- Anchors a carbon tail boom in the rear of a drone's foam fuselage, which is glued together from two halves round it.
- Datum: boom axis; y aft from the wing's leading edge.
- Boom: 12 mm outside, 10 mm inside, front end at y 122, bonded in from the rear. A notch 2.2 mm wide and 3.3 mm long in the top of its front end sets its angle.
- Leads enter the boom from the bay ahead, which ends at y 108.
- The foam ends at y 171; it is 19 mm wide there and 51 mm wide at y 140.
- A rotor at y 224 lifts with 5 N and twists about the vertical with 0.065 N·m. The tail behind it pushes up or down with 5 N at y 380 in a dive, and can roll the boom.
- The rotor's axis must stay upright.
- Dry interior, 3,000 a year.

Bonded straight into foam, a thin tube would work loose, so the socket widens the bearing area and fixes the boom's angle. PC-ABS is stiff enough, glues to both sides and injection moulds in one shot.

The sleeve is 30 mm long and 15.4 mm across at its thickest. The tail's load, 249 mm from its middle, would press the foam with about 6 × 1,245 / (15.4 × 30²) = 0.54 MPa at the ends if the sleeve worked alone. The foam round the boom behind it shares this; the joint is to be load-tested.

The boom goes 24 mm deep. The bore is 12.05 mm at the bottom and widens by 0.6° a side toward the mouth, which is draft for the core and room for glue; a chamfer leads the tube in. A 2 mm lug enters the boom's notch and keeps the rotor upright while the glue sets.

Two flat fins, reaching 10.5 mm from the axis, lie across the joint of the foam halves and stop the sleeve from rolling or pulling out. Ahead of the boom the bore flares by 10° so that the leads meet no edge.

CAD program (OpenSCAD, mm):

```openscad
// Boom socket. y runs aft from the wing's leading edge and z up from the fuselage's belly, so the boom's axis lies at z = 46.5.

$fn = 96;
eps = 0.01;

FIT = 0.1;  // room round a piece that is glued in
LEAD_IN = 0.3;  // chamfer at the mouth of a seat
TAPER = 1;  // draft of the injection mouldings, degrees
DEEP_TAPER = 0.6;  // and of their deep ribs and bores
BOOM_D = 12;
BOOM_WALL = 1;
BOOM_Y = [122, 294];
BOOM_Z = 46.5;
BOOM_SOCKET_Y = [116, 146];
BOOM_SOCKET_D = 15.4;
BOOM_KEY_Y = [125, 133];
BOOM_KEY_HALF = 10.5;
BOOM_KEY_THICK = 2.2;
BOOM_NOTCH = [2, 3];  // width and length of the lug that clocks the boom; the notch itself is 0.2 wider and 0.3 longer

parting = BOOM_KEY_Y[0];

// Stands its children on the boom's axis, with their z along y.
module along_boom() {
    translate([0, 0, BOOM_Z]) rotate([-90, 0, 0]) children();
}

// A drafted box, centred on the z axis, that narrows from one height to the other.
module wedge(size, ends, angle = TAPER) {
    length = ends[1] - ends[0];
    inset = 2 * length * tan(angle);
    translate([0, 0, ends[0]])
        linear_extrude(length, scale = [1 - inset / size[0], 1 - inset / size[1]])
            square(size, center = true);
}

// The socket's outside, drafted both ways from the parting line.
module body() {
    r = BOOM_SOCKET_D / 2;
    rotate_extrude() polygon([
        [0, BOOM_SOCKET_Y[0]],
        [r - (parting - BOOM_SOCKET_Y[0]) * tan(DEEP_TAPER), BOOM_SOCKET_Y[0]],
        [r, parting],
        [r - (BOOM_SOCKET_Y[1] - parting) * tan(DEEP_TAPER), BOOM_SOCKET_Y[1]],
        [0, BOOM_SOCKET_Y[1]]
    ]);
}

// A drafted bore for the boom, with a lead-in.
module boom_seat(mouth, floor_y) {
    r = (BOOM_D + FIT / 2) / 2;
    wide = r + (mouth - floor_y) * tan(DEEP_TAPER);
    rotate_extrude() polygon([
        [0, floor_y],
        [r, floor_y],
        [wide, mouth - LEAD_IN],
        [wide + LEAD_IN, mouth],
        [wide + LEAD_IN + eps, mouth + eps],
        [0, mouth + eps]
    ]);
}

// The passage ahead of the boom, as wide as its bore where they meet.
module lead_passage() {
    r = BOOM_D / 2 - BOOM_WALL;
    length = BOOM_Y[0] - BOOM_SOCKET_Y[0];
    translate([0, 0, BOOM_SOCKET_Y[0] - eps])
        cylinder(h = length + 2 * eps, r1 = r + (length + eps) * tan(10), r2 = r - eps * tan(10));
}

// Lug for the boom's notch, rooted in the seat's floor.
module lug() {
    bottom = BOOM_Z + BOOM_D / 2 - BOOM_WALL;
    translate([-BOOM_NOTCH[0] / 2, BOOM_Y[0] - eps, bottom])
        cube([BOOM_NOTCH[0], BOOM_NOTCH[1] + eps, BOOM_WALL + 0.5]);
}

difference() {
    union() {
        difference() {
            along_boom() union() {
                body();
                wedge([2 * BOOM_KEY_HALF, BOOM_KEY_THICK], BOOM_KEY_Y);  // two fins key it in the foam
            }
            along_boom() boom_seat(BOOM_SOCKET_Y[1], BOOM_Y[0]);
        }
        lug();
    }
    along_boom() lead_passage();  // flared for the leads
}
```
